This is the right-hand base rail of a 1,650 kg generator set that stands outdoors; 1,000 a year. Measure x from the set's centre line, y from its air intake, z from the pad.

- Pad: M16 bolts at x 482, y 98, 930, 1,221 and 2,433, reached from beside the set.
- Crane: 64 mm lifting holes at y 58 and 2,862, z 78. At worst the rail carries half the weight midway between them.
- Inner side, x 450: bearers are welded on at y 880 and 2,285. M10 bolts hold cross members at y 225 and 1,150 (z 34, 136) and a cooler bearer at y 2,624 and 2,754 (z 118); M8 hold a tray at y 1,710 and 2,180 (z 147).
- Enclosure: rests at z 175, out to x 508, with a round corner of radius 46 at the air intake. M6 bolts rise at x 486, y 70, 130, 1,197, 1,327, 2,402, 2,552 and 2,702.

The rail meets the pad below, the enclosure above and the bearers inside. A channel with its flanges outward gives each of them a flat face: the lower flange takes the pad bolts where a spanner reaches them from beside the set, and the web is flat toward the bearers. It is 175 mm high and 58 mm wide.

Half the weight is 1,650 × 9.81 / 2 = 8.1 kN. At the middle of 2,804 mm that gives 8,100 × 2,804 / 4 = 5.7 kN m. In 5 mm S235, even with an 18 mm pad hole at that point, the section modulus is about 54 cm³ and the stress 105 MPa, against a yield of 235 MPa.

All holes are laser cut in the flat sheet, which is then bent on the brake, so nobody has to drill a part 2,920 mm long. That length leaves 26 mm of metal beyond each lifting hole. Powder coating follows the welding, so that it also covers the seams.

CAD program (build123d, mm):

```python
"""Skid rail right. Here x = 0 is the rail's inner face, 450 from the set's centre line; y and z are measured as for the set."""

from dataclasses import dataclass
from build123d import *

LEFT, RIGHT = -1, 1
SIDES = (LEFT, RIGHT)
SKID_L, SKID_H, RAIL_T, RAIL_R = 2920, 175, 5, 6
WEB_X = 450  # inner face of each rail
RAIL_CORNER_R = 45
LIFT_D, LIFT_IN, PORT_Z = 64, 58, 78
PORTS = [(1373, 40), (1868, 64), (2076, 64)]  # y, diameter: for drains and site lines
SPARE_HOLES = [(705, 117), (787, 117), (1674, 62), (1674, 105), (1750, 62), (1750, 105), (2005, 56), (2120, 56)]
ANCHOR_X, ANCHOR_D, ANCHOR_Y = 482, 18, (98, 930, 1221, 2433)
CROSS_Y = (185, 1190)
CROSS_T = 4
COOLER_BEARER_Y = 2689
WIDTH = 1016
HALF = WIDTH / 2
T, R = 2, 2  # sheet and inside bend radius
WRAP = 160
DOOR_W = 995
GAP = 3
POST_W = 202
OPENING = DOOR_W + 2 * GAP
POST_Y = WRAP + OPENING + POST_W / 2
HEADER_L = 2 * OPENING + POST_W
PANEL_Y, BULKHEAD_Y = WRAP + HEADER_L, 2740
PANEL_W = BULKHEAD_Y - PANEL_Y
SCREW_IN = 22
TRAY_Y = 1945
TRAY_Z = 116
TRAY_H = 45
TRAY_T = 5
X, Y, Z = Vector(1, 0, 0), Vector(0, 1, 0), Vector(0, 0, 1)
WAY = {"x": X, "y": Y, "z": Z}
CUT = Mode.SUBTRACT


def row_of(count, pitch, middle=0):
    return [middle + pitch * (k - (count - 1) / 2) for k in range(count)]


def spot(at, *point):
    """A point of the frame at, in the product's frame."""
    return (at * Pos(*point)).position


def heading(at, way):
    return spot(at, *way) - at.position


def facing(point, way):
    return Plane(origin=point, z_dir=way).location


def outline(points):
    """Sketch of a closed outline; a third number rounds that corner."""
    with BuildSketch() as sketch:
        Polygon(*[p[:2] for p in points], align=None)
        for p in points:
            if len(p) > 2 and p[2]:
                fillet(sketch.vertices().sort_by_distance((*p[:2], 0))[0], p[2])
    return sketch.sketch


def prism(axis, start, end, section, mode=Mode.ADD, at=(Location(),)):
    """Extrudes a section, or a pattern of it, along an axis. Its coordinates are y, z for x; x, z for y; x, y for z."""
    plane = {"x": Plane.YZ.offset(start), "y": Plane.XZ.offset(-start), "z": Plane.XY.offset(start)}[axis]
    sketch = outline(section) if isinstance(section, list) else section
    places = [place if isinstance(place, Location) else Pos(*place) for place in at]
    extrude([plane.location * place * face for place in places for face in sketch.faces()], amount=end - start, dir=WAY[axis], mode=mode)


def disc(d, bore=0):
    with BuildSketch() as sketch:
        Circle(d / 2)
        if bore:
            Circle(bore / 2, mode=CUT)
    return sketch.sketch


def holes(axis, start, end, d, at=((0, 0),)):
    prism(axis, start, end, disc(d), CUT, at)


def turned(profile, origin=(0, 0, 0), way=Z, mode=Mode.ADD):
    """Revolves a profile of (radius, length) about an axis."""
    revolve(facing(origin, way) * (Plane.XZ * outline(profile)), Axis(origin, way), mode=mode)


def folded(path, t=T, r=R):
    """Section of a bent sheet. The path follows one face, the metal lies to its left; a third number is that bend's inside radius."""
    ways = [(Vector(*b[:2]) - Vector(*a[:2])).normalized() for a, b in zip(path, path[1:])]
    near, far = [], []
    for p, before, after in zip(path, ways[:1] + ways, ways + ways[-1:]):
        shift = Z.cross(before + after) * (t / (1 + before.dot(after)))
        inside, turn = p[2] if len(p) > 2 else r, before.cross(after).Z
        radii = (0, 0) if abs(turn) < 1e-6 else (inside + t, inside) if turn > 0 else (inside, inside + t)
        near.append((p[0], p[1], radii[0]))
        far.append((p[0] + shift.X, p[1] + shift.Y, radii[1]))
    return near + far[::-1]


def wall(side, y, z=SKID_H, x=HALF):
    return Pos(side * x, y, z) * Rot(0, 0, 90 * side)


def rail_at(side):
    return Pos(side * WEB_X, 0, 0)


TRAY_AT = Pos(WEB_X, TRAY_Y, TRAY_Z)
CLEARANCE = {3: 3.4, 4: 4.5, 5: 5.5, 6: 6.6, 8: 9, 10: 11, 12: 13.5}
RIVET_PLAY = 0.3  # as cut; the powder coat takes half of it
CLINCH = {4: (5.4, 7.9, 2), 5: (6.4, 8.7, 2), 6: (8.7, 11, 4)}  # shank, body, height


@dataclass
class Fix:
    """A pattern of like screws or rivets, given in the frame at: the points under their heads, the way the heads face,
    the thickness that they clamp, and the depth of the thread, or of the sheet that carries their clinch nuts."""
    screw: str
    at: Location
    points: list
    way: Vector
    grip: float
    into: float = 0
    nut: str = ""

    def __post_init__(self):
        self.d, self.length = map(int, self.screw.split()[-1].lstrip("M").split("x"))
        self.places = [self.at * facing(p, self.way) for p in self.points]
        self.out = heading(self.at, self.way)


def drill(at, *fixes):
    """The holes of these fastenings, in a piece that stands at at."""
    bores = []
    for fix in fixes:
        steps = [(fix.d + RIVET_PLAY if "Rivet" in fix.screw else CLEARANCE[fix.d], 0, fix.grip)]
        if fix.into:
            steps.append((CLINCH[fix.d][0] if fix.nut == "Clinch nut" else fix.d, fix.grip, fix.grip + fix.into))
        with BuildPart() as bore:
            turned([(0, 0), *[(d / 2, -z) for d, *span in steps for z in span], (0, -fix.grip - fix.into)])
        bores += [at.inverse() * place * bore.solid() for place in fix.places]
    add(bores, mode=CUT)


def seam(at, points, way, grip=T, into=T):
    """M6 bolts into clinch nuts."""
    return Fix("Bolt M6x16" if grip + into > 5 else "Bolt M6x12", at, points, way, grip, into, "Clinch nut")


def feet(at, along):
    return seam(at, [(x, SCREW_IN, -RAIL_T) for x in along], -Z, RAIL_T)


def by_side(fix):
    return {side: fix(side) for side in SIDES}


CROSS_BOLTS = by_side(lambda s: Fix("Bolt M10x25", rail_at(s), [(s * RAIL_T, y, z) for y in (CROSS_Y[0] + 40, CROSS_Y[1] - 40) for z in (34, 136)], X * s, RAIL_T + CROSS_T, nut="Lock nut"))
BEARER_BOLTS = by_side(lambda s: Fix("Bolt M10x25", rail_at(s), [(s * RAIL_T, y, 118) for y in row_of(2, 130, COOLER_BEARER_Y)], X * s, RAIL_T + CROSS_T, nut="Lock nut"))
TRAY_BOLTS = Fix("Bolt M8x25", TRAY_AT, [(RAIL_T, y, TRAY_H - 14) for y in (-235, 235)], X, RAIL_T + TRAY_T, nut="Lock nut")
INTAKE_FEET = by_side(lambda s: feet(wall(s, 100), (-30, 30)))
POST_FEET = by_side(lambda s: feet(wall(s, POST_Y), (-65, 65)))
PANEL_FEET = by_side(lambda s: feet(wall(s, PANEL_Y + PANEL_W / 2), (-150, 0, 150)))


def skid_rail(side, *fixes):
    reach = HALF - WEB_X
    path = [(side * reach, SKID_H), (0, SKID_H), (0, 0), (side * reach, 0)]
    with BuildPart() as p:
        prism("y", 0, SKID_L, folded(path[::side], RAIL_T, RAIL_R))
        prism("z", 0, SKID_H, [(0, 0), (side * reach, 0, RAIL_CORNER_R), (side * reach, SKID_L, RAIL_CORNER_R), (0, SKID_L)], Mode.INTERSECT)
        holes("x", -RAIL_T, RAIL_T, LIFT_D, [(LIFT_IN, PORT_Z), (SKID_L - LIFT_IN, PORT_Z)])
        if side == LEFT:
            for y, d in PORTS:
                holes("x", -RAIL_T, RAIL_T, d, [(y, PORT_Z)])
            holes("x", -RAIL_T, RAIL_T, 11, SPARE_HOLES)
        holes("z", 0, RAIL_T, ANCHOR_D, [(side * (ANCHOR_X - WEB_X), y) for y in ANCHOR_Y])  # M16 anchors
        drill(rail_at(side), *[fix[side] for fix in (CROSS_BOLTS, BEARER_BOLTS, INTAKE_FEET, POST_FEET, PANEL_FEET)], *fixes)
    return p.part


result = skid_rail(RIGHT, TRAY_BOLTS)
```
